The last piece of a robot arm gives grippers a standard face, ISO 9409-1-50-4-M6, 49 mm from the last joint's seam. At the seam it takes a 63.92 mm spigot, 10 long, with eight M3 threads and four 4 mm pin holes round it, 5 from the seam and one pin 6 degrees off pitch, which a silicone band of 77.1 bore must cover; the arm there is 80 across. Inside it carries an electronics module of 18 x 38, 11 deep, on two screws 30 apart, and outside an M8 panel socket and a lamp strip 5 wide and 2 thick that runs right round. Loads are up to 28 N m, about the axis or as tilt, coolant must stay out, and 100 are needed a year.

Nearly everything here is round, so I turn it from 6061 bar. The standard gives the face: a 63 rim, a 31.5 recess, four M6 and a 6 mm pin hole on a 50 circle. I raise it 6 on a boss, so a gripper's skirt can reach over the rim.

From the seam, a 56 mm bore runs 34 deep and houses the module. The M6 threads are 10.5 deep and their drill stops 2.5 short of that room, so no coolant gets in along a screw.

The 64 socket keeps 7 mm of wall for the pins; about the axis each takes 28 / (0.032 x 4) = 220 N, and as tilt two of them can take 28 / 0.064 = 440 N each, which is still light at 440 / (4 x 7) = 16 MPa on the wall. A step 1 mm deep takes the band. Further along, a groove 5 wide and 2 deep sets the lamp strip flush, with a 4 mm hole for its leads. The M8 socket has an 8 mm hole in the side at 28, level with the module's room.

Left open, the M8 socket's hole, the lead hole and the gap of 0.04 a side round the spigot would let coolant into that room. So the M8 socket and the lamp strip are glued in all round, the lead hole is filled with silicone sealant, and a bead of it is laid on the floor of the 64 socket just before the spigot goes in. That floor is 10 from the seam and the side screws and pins are 5, so the bead also stops what creeps in along them; it is laid afresh whenever the spigot has been out. The sealant is a neutral-cure one, as the acetic acid that common silicone gives off corrodes the module's copper.

The model, in OpenSCAD:

```openscad
// Tool flange.

$fn = 96;

TOOL_REACH = 100;
SEAM = 0.5;  // each side of a turning seam

// the wrist module that carries the flange
branch_od = 80;
branch_at = 51;
band = 9;
spigot = 64;
socket = 10;
side_screws = 8;
side_screw = 3;
side_pins = 4;
side_pin = 4;

BAND = 1;
CLOCKING = 6;  // one pin of the spigot stands so many degrees off its pitch, so it fits one way only
TOOL_LENGTH = TOOL_REACH - branch_at;
TOOL_STEP = 36;
TOOL_NOSE = 75;
LIGHT_AT = 15.5;
LIGHT_WIDTH = 5;
// ISO 9409-1-50-4-M6
TOOL_RIM = 63;
TOOL_PCD = 50;
TOOL_RECESS = 31.5;
TOOL_PIN = 6;
TOOL_BOSS = 6;
TOOL_ROOM = [56, 34];
SOCKET_AT = 28;
SOCKET_ANGLE = -45;
PITCH = [[3, 0.5], [6, 1]];
CLEARANCE = [[3, 3.4], [6, 6.6]];

boss = TOOL_LENGTH - TOOL_BOSS;
edge = 0.5;
socket_wall = (branch_od - spigot) / 2 - BAND;
eps = 0.01;

// A round piece, from corners [diameter, z] of its half section.
module lathe(points)
    rotate_extrude()
        polygon([for (p = points) [p[0] / 2, p[1]]]);

// Places on a bolt circle, looking up or down.
module circle_of(pcd, count, z, start = 0, down = false)
    for (k = [0 : count - 1])
        rotate(start + 360 * k / count)
            translate([pcd / 2, 0, z])
                rotate([down ? 180 : 0, 0, 0])
                    children();

// Places round a cylinder, looking outward; the last may be clocked.
module round_about(d, count, z, start, clocking = 0)
    for (k = [0 : count - 1])
        rotate(start + 360 * k / count + (k == count - 1 ? clocking : 0))
            translate([d / 2, 0, z])
                rotate([0, 90, 0])
                    children();

module drilled(d, depth)
    translate([0, 0, -depth])
        cylinder(d = d, h = depth + eps);

// Blind threads; the tap drill goes two pitches deeper.
module tapped(d, depth) {
    pitch = lookup(d, PITCH);
    drilled(d, depth);
    drilled(d - pitch, depth + 2 * pitch);
}

// For ISO 10642 heads, which are 2.24 d across.
module countersunk(d, depth) {
    drilled(lookup(d, CLEARANCE), depth);
    translate([0, 0, -0.63 * d])
        cylinder(r1 = d / 2, r2 = 1.13 * d + 0.1, h = 0.63 * d + 0.1);
}

// The socket for a neighbour's output flange, with its ring of screws and pins and the step for the band.
module cut_socket() {
    low = -SEAM - band - 0.5;
    seat = branch_od - 2 * BAND;
    lathe([[0, -socket], [spigot, -socket], [spigot, -SEAM - 0.5],
           [spigot + 1, -SEAM], [spigot + 1, 0], [0, 0]]);
    lathe([[seat, low], [branch_od + 1, low], [branch_od + 1, 0], [seat, 0]]);
    round_about(seat, side_screws, -socket / 2, 180 / side_screws)
        countersunk(side_screw, socket_wall + 1);
    // The spring pins between a spigot's screws take its torque and its tilt. They grip plain drilled holes,
    // and close up by the 0.1 that socket and spigot may be out of line.
    round_about(seat, side_pins, -socket / 2, 0, CLOCKING)
        drilled(side_pin, socket_wall + 1);
}

module body()
    lathe([
        [TOOL_ROOM[0], SEAM],
        [branch_od, SEAM],
        [branch_od, LIGHT_AT],
        [branch_od - 4, LIGHT_AT],
        [branch_od - 4, LIGHT_AT + LIGHT_WIDTH],
        [branch_od, LIGHT_AT + LIGHT_WIDTH],
        [branch_od, TOOL_STEP],
        [TOOL_NOSE, TOOL_STEP + 2.5],
        [TOOL_NOSE, boss - edge],
        [TOOL_NOSE - 2 * edge, boss],
        [TOOL_RIM, boss],
        [TOOL_RIM, TOOL_LENGTH - edge],
        [TOOL_RIM - 2 * edge, TOOL_LENGTH],
        [TOOL_RECESS + 2 * edge, TOOL_LENGTH],
        [TOOL_RECESS, TOOL_LENGTH - edge],
        [TOOL_RECESS, boss],
        [0, boss],
        [0, TOOL_ROOM[1]],
        [TOOL_ROOM[0], TOOL_ROOM[1]]
    ]);

difference() {
    body();

    // a bead of sealant on its floor keeps coolant out
    rotate([180, 0, 0])
        cut_socket();

    circle_of(TOOL_PCD, 4, TOOL_LENGTH, 45)
        tapped(6, 10.5);
    circle_of(TOOL_PCD, 1, TOOL_LENGTH, 90)
        drilled(TOOL_PIN, 7);

    // the M8 socket is glued in all round
    round_about(branch_od, 1, SOCKET_AT, SOCKET_ANGLE)
        drilled(8, 14);

    // for the leads of the ring lamp; filled with sealant
    round_about(branch_od - 4, 1, LIGHT_AT + LIGHT_WIDTH / 2, SOCKET_ANGLE + 180)
        drilled(4, 11);

    // tool module screws
    circle_of(30, 2, TOOL_ROOM[1], SOCKET_ANGLE + 90, down = true)
        tapped(3, 6);
}
```
